A hand-swung prosthetic thumb must click into two places 68 degrees apart, and this part turns with it against four fixed spring balls. With the swing axis as centre and angles anticlockwise from x, seen from the bracket, the balls (2.5 mm, 12 to 18 N each) press in the first place at -70 degrees on a 15.2 mm radius, -81 on 9.8, and -118 and -50 on 11.8; in the second, all lie 68 degrees further on. They can enter 0.6 mm. A fixed 2 mm pin on a 5.8 mm radius limits the swing, from -124 to -56 degrees. The part clears a 6 mm shaft and carries a 3 x 2 mm magnet at -92 degrees on 15.2 mm. The thumb's bracket has M2 threads at x = 5.4 and -5.4, y = 3. Between bracket and fixed pad there is 2.1 mm. Build 200 a year.

The balls would plough a soft plate, so I mill it from 420 stainless and harden it to 50 HRC. At 2 mm thick it leaves 0.1 mm to the fixed pad.

Four balls in two places would need eight notches, but one serves both places, so there are seven. Each is a 90 degree cone, 2.25 mm across. A 2.5 mm ball sinks 0.6 mm into it and rests on the flanks, not on the rim. With 45 degree flanks the side force about equals the spring force: radii of 48.6 mm in all, times 12 to 18 N, give 0.6 to 0.9 N m before friction adds its share.

A curved slot 2.1 mm wide takes the fixed pin, and its ends stop the swing. The shaft hole is 6.3 mm, so the plate never bears on the shaft. The M2 screws are countersunk 0.2 mm below the face to clear the pad. The outline follows what it has to hold, and bulges to a 16.5 mm radius between the two outermost notches, so that their ball stays on the plate all through the swing.

The part in CadQuery (millimetres):

```python
"""Detent plate, from the swing axis. Its notched face, toward the balls, is the underside at z = 0; the bracket lies on top."""

import math
import cadquery as cq

OPPOSED, SWING = 4, 68
M2_HOLE, M2_SINK = 2.2, 4.5
SUNK = 0.2
KEYWAY_W = 2.1
SHAFT_D = 6
DETENT_T = 2
DETENT_SCREWS = [(-5.4, 3), (5.4, 3)]
STOP_R = 5.8
DETENTS = [(15.2, 106), (9.8, 95), (11.8, 58), (11.8, 58 + SWING)]  # radius and degrees, which count from the plate's x once OPPOSED - 180 is added; together 0.8 to 1.2 N m with friction
NOTCH_D = 2.25
SENSOR_AT = (15.2, 84)
MAGNET = (3, 2)


def polar(radius, angle, centre=(0, 0)):
    return (centre[0] + radius * math.cos(math.radians(angle)), centre[1] + radius * math.sin(math.radians(angle)))


def bearing(start, end):
    return math.degrees(math.atan2(end[1] - start[1], end[0] - start[0]))


def belt(*wheels):
    """The outline of a belt laid anticlockwise round circles (x, y, radius)."""
    spans = [bearing(a, b) - math.degrees(math.asin((b[2] - a[2]) / math.dist(a[:2], b[:2]))) for a, b in zip(wheels, wheels[1:] + wheels[:1])]
    outline = cq.Workplane("XY").moveTo(*polar(wheels[0][2], spans[0] - 90, wheels[0]))
    for w, arriving, leaving in zip(wheels[1:] + wheels[:1], spans, spans[1:] + spans[:1]):
        outline = outline.lineTo(*polar(w[2], arriving - 90, w)).tangentArcPoint(polar(w[2], leaving - 90, w), relative=False)
    return outline.close()


NOTCHES = [polar(radius, angle + OPPOSED - 180) for radius, angle in sorted({(r, a + swung) for r, a in DETENTS for swung in (0, SWING)})]
MAGNET_AT = polar(SENSOR_AT[0], SENSOR_AT[1] + OPPOSED - 180)


def detent_outline():
    """Round the screws, the outer notches and the magnet; the large wheel keeps the outermost ball on the plate between its notches."""
    left, right = DETENT_SCREWS
    return belt((*left, 3), (*NOTCHES[2], 2.4), (*MAGNET_AT, 2.6), (*NOTCHES[5], 2.4), (*polar(SENSOR_AT[0] - 6, -38), 7.3), (*NOTCHES[6], 2.2), (*NOTCHES[4], 2.2), (*right, 3))


def stop_slot():
    start, end = -90 - SWING / 2, -90 + SWING / 2
    inner, outer = STOP_R - KEYWAY_W / 2, STOP_R + KEYWAY_W / 2
    return (
        cq.Workplane("XY")
        .moveTo(*polar(inner, start))
        .threePointArc(polar(inner, -90), polar(inner, end))
        .threePointArc(polar(KEYWAY_W / 2, end + 90, polar(STOP_R, end)), polar(outer, end))
        .threePointArc(polar(outer, -90), polar(outer, start))
        .threePointArc(polar(KEYWAY_W / 2, start - 90, polar(STOP_R, start)), polar(inner, start))
        .close()
    )


plate = (
    detent_outline()
    .extrude(DETENT_T)
    .cut(stop_slot().extrude(DETENT_T))
    .faces(">Z")
    .workplane(origin=(0, 0, 0))
    .pushPoints([(0, 0)])
    .hole(SHAFT_D + 0.3)
    .pushPoints([MAGNET_AT])
    .hole(MAGNET[0] + 0.3)
)

notch = cq.Solid.makeCone(NOTCH_D / 2, 0, NOTCH_D / 2)
plate = plate.cut(cq.Workplane("XY").pushPoints(NOTCHES).eachpoint(lambda loc: notch.moved(loc)))

underside = cq.Workplane(cq.Plane(origin=(0, 0, 0), xDir=(1, 0, 0), normal=(0, 0, -1)))
result = (
    plate.copyWorkplane(underside)
    .pushPoints([(x, -y) for x, y in DETENT_SCREWS])
    .cskHole(M2_HOLE, M2_SINK + 2 * SUNK, 90)
)
```
